Job: close a small servo from below and hold its circuit board. Measure heights from the surface it stands on and x from the middle.

A metal sleeve, 40 x 20.5 mm outside and 38.4 x 18.9 inside, starts at 7.05, and a plastic frame inside it bears down at 8.2. A rubber ring 0.35 wide and 0.8 high seals the sleeve's end. The motor stands upright at x = 10.1: its can, 15.5 mm in diameter, ends at 4.4, and its solder tabs reach down to 2.4.

The board is 16.2 mm wide and 1 mm thick, from x = -17.8 to 1.9, underside at 8.2. Its long edges have notches 1.2 mm wide at x = -12.9, reaching in to 7.1 mm from the centreline. Its two corners at the negative end are cut away for the screws, back to x = -15 and to 5.15 mm from the centreline.

Four 1.8 mm screws on 35.2 x 15.5 mm enter from below, with 3.8 mm flanges seated at 2.8 and 1.8 x 0.5 mm O-rings. A flat lead of three 1.4 mm cores leaves at the negative end, at 4.2, through a rubber grommet, whose top has a step at 6.42 that carries the sleeve's rubber ring across. Splashes are expected. Quantity: 200,000 a year.

A shallow tray with posts, ribs and stepped holes is a moulding job; I use PBT with 30% glass.

The motor's tabs set the depth. Over most of the length the floor drops into a 1 mm pad, so its inside lies at 1.1 and leaves 1.3 mm under the tabs. A lip rises to 8.2 inside the sleeve and meets the frame, so the screw force runs through plastic to plastic. Round the lip, a groove 0.58 mm deep takes the sealing ring.

The board lies on four ribs, and two keys enter its notches. Each screw hole has a 3.9 mm counterbore and a 2.6 mm bore for the O-ring. That leaves the flange a seat 0.6 mm wide.

The grommet drops into an open notch, 5.6 mm wide at its sill. The sides lean 3 degrees, so the mould's steel can shut along them without rubbing.

CAD program (FreeCAD, mm):

```python
"""Bottom cover."""

import math

import FreeCAD as App
import Part
from FreeCAD import Vector

case_l, case_w, case_r = 40, 20.5, 1.5
taper = 0.6                                 # draft of the mouldings
shut_off = 3                                # lean of the faces along which a mould's halves shut on each other
inner_r = 0.6
base_z = 1                                  # underside of the bottom cover beside its pad
shell_z = 7
shell_wall = 0.8
spigot_play = 0.1                           # a side, between the shell and the rims inside it
spigot_l = case_l - 2 * (shell_wall + spigot_play)
spigot_w = case_w - 2 * (shell_wall + spigot_play)
spigot_r = 0.9
lead_in = 0.3
screw_dx, screw_dy = 35.2, 15.5             # pattern of the four case screws
gasket_groove_w, gasket_groove_h = 0.54, 0.58
output_x = -10.1
last_centres = 11.1
centre_x = output_x + last_centres
edge_break = 0.1
screw_seal_bore = 2.6
screw_seal_room = 0.65
rib_t = 1
pad_l, pad_w, pad_slope = 32.2, 20.2, 35
lip_top, lip_t, floor_t, base_post_r, base_room_r = 8.2, 0.9, 1.1, 2.8, 0.7
screw_seat_z, screw_counterbore, base_hole = 2.8, 3.9, 2
rest_x, rest_y, rest_t = -12.9, 6.3, 1.2    # ribs that the board lies on
key_y = 7.3
key_w = 0.9
notch_w, notch_z = 5.6, 2.6                 # sill of the grommet's notch, which widens upward
board_t = 1
board_z = lip_top
screw_places = [(sx * screw_dx / 2, sy * screw_dy / 2) for sx in (-1, 1) for sy in (-1, 1)]


def outline(corners, z, inset=0):
    """A level wire through square corners (x, y, radius), given anticlockwise, moved inward by inset."""
    arcs = []
    for i, (x, y, r) in enumerate(corners):
        corner = Vector(x, y, 0)
        before = Vector(corners[i - 1][0], corners[i - 1][1], 0) - corner
        following = corners[(i + 1) % len(corners)]
        after = Vector(following[0], following[1], 0) - corner
        before.normalize()
        after.normalize()
        turn = 1 if after.cross(before).z > 0 else -1   # -1 at a re-entrant corner
        inward = before + after
        corner = corner + inward * (turn * inset) + Vector(0, 0, z)
        if r:
            r -= turn * inset
        middle = corner + inward * (r * (1 - math.sqrt(0.5)))
        arcs.append((r, corner + before * r, middle, corner + after * r))
    edges = []
    for i, (r, start, middle, end) in enumerate(arcs):
        if r:
            edges.append(Part.Arc(start, middle, end).toShape())
        edges.append(Part.LineSegment(end, arcs[(i + 1) % len(arcs)][1]).toShape())
    return Part.Wire(edges)


def rectangle(length, width, r=0, x=0, y=0):
    """Corners of a rectangle about (x, y)."""
    return [(x + sx * length / 2, y + sy * width / 2, r) for sx, sy in ((-1, -1), (1, -1), (1, 1), (-1, 1))]


def prism(corners, z, height):
    return Part.Face(outline(corners, z)).extrude(Vector(0, 0, height))


def drafted(corners, z, height, angle=taper):
    """A prism from a level outline, up or down, that narrows by angle as it goes."""
    inset = abs(height) * math.tan(math.radians(angle))
    return Part.makeLoft([outline(corners, z), outline(corners, z + height, inset)], True, True)


def hollow(corners, z, height):
    """A drafted room whose far end is rounded into its walls."""
    room = drafted(corners, z, height)
    far_end = [e for e in room.Edges if abs(e.CenterOfMass.z - (z + height)) < 1e-4]
    return room.makeFillet(inner_r, far_end)


def bay(length, width, post_r, corner_r=0.4, squarer=0):
    """A rectangle whose corners give way to the four case screws, post_r from each."""
    x, y = length / 2, width / 2
    post_x, post_y = screw_dx / 2 - post_r, screw_dy / 2 - post_r
    r = post_r - squarer
    return [
        (x, -post_y, corner_r), (x, post_y, corner_r), (post_x, post_y, r),
        (post_x, y, corner_r), (-post_x, y, corner_r), (-post_x, post_y, r),
        (-x, post_y, corner_r), (-x, -post_y, corner_r), (-post_x, -post_y, r),
        (-post_x, -y, corner_r), (post_x, -y, corner_r), (post_x, -post_y, r),
    ]


def spigot(grow=0):
    """Outline of the rims that enter the shell, grown by so much a side."""
    return rectangle(spigot_l + 2 * grow, spigot_w + 2 * grow, spigot_r + grow)


floor_z = base_z + floor_t
room_l, room_w = spigot_l - 2 * lip_t, spigot_w - 2 * lip_t
well = rectangle(screw_dx - 2 * base_post_r, room_w, base_room_r)  # between the screw posts

cover = drafted(rectangle(case_l, case_w, case_r), shell_z, base_z - shell_z)

# The pad that it stands on
cover = cover.fuse(drafted(rectangle(pad_l, pad_w), base_z, -base_z, pad_slope))

# Lip that enters the shell, with the gasket's groove round it
groove_z = shell_z - gasket_groove_h
cover = cover.cut(prism(spigot(gasket_groove_w), groove_z, gasket_groove_h))
lip = prism(spigot(), groove_z, lip_top - groove_z)
lip = lip.makeChamfer(edge_break, [e for e in lip.Edges if abs(e.CenterOfMass.z - lip_top) < 1e-4])
cover = cover.fuse(lip).removeSplitter()

# Room, deeper over the pad, with four ribs under the board
cover = cover.cut(hollow(bay(room_l, room_w, base_post_r, base_room_r, squarer=0.15), lip_top, floor_z - lip_top))
cover = cover.cut(hollow(well, lip_top, floor_t - lip_top)).removeSplitter()
rest_w = (room_w + lip_t) / 2 - rest_y
ribs = [
    drafted(rectangle(rest_t, rest_w, 0, x, side * (rest_y + rest_w / 2)), floor_t, board_z - floor_t)
    for x in (rest_x, centre_x) for side in (-1, 1)
]
cover = cover.multiFuse(ribs).removeSplitter()
keys = [                                # enter notches of the board
    drafted(rectangle(rib_t, key_w, lead_in, rest_x, side * (key_y + key_w / 2)), board_z, board_t - edge_break, 3)
    for side in (-1, 1)
]
cover = cover.multiFuse(keys).removeSplitter()
notch = rectangle(4 * lip_t, notch_w, 0, -spigot_l / 2)
cover = cover.cut(drafted(notch, notch_z, lip_top - notch_z, -shut_off))

# Screw holes, with a seat 0.6 wide for the flange and a bore for the O-ring
for x, y in screw_places:
    place = Vector(x, y, 0)
    cover = cover.cut(Part.makeCylinder(screw_counterbore / 2, screw_seat_z, place))
    cover = cover.cut(Part.makeCylinder(screw_seal_bore / 2, screw_seat_z + screw_seal_room, place))
    cover = cover.cut(Part.makeCylinder(base_hole / 2, lip_top, place))

result = cover.removeSplitter()
Part.show(result)
```
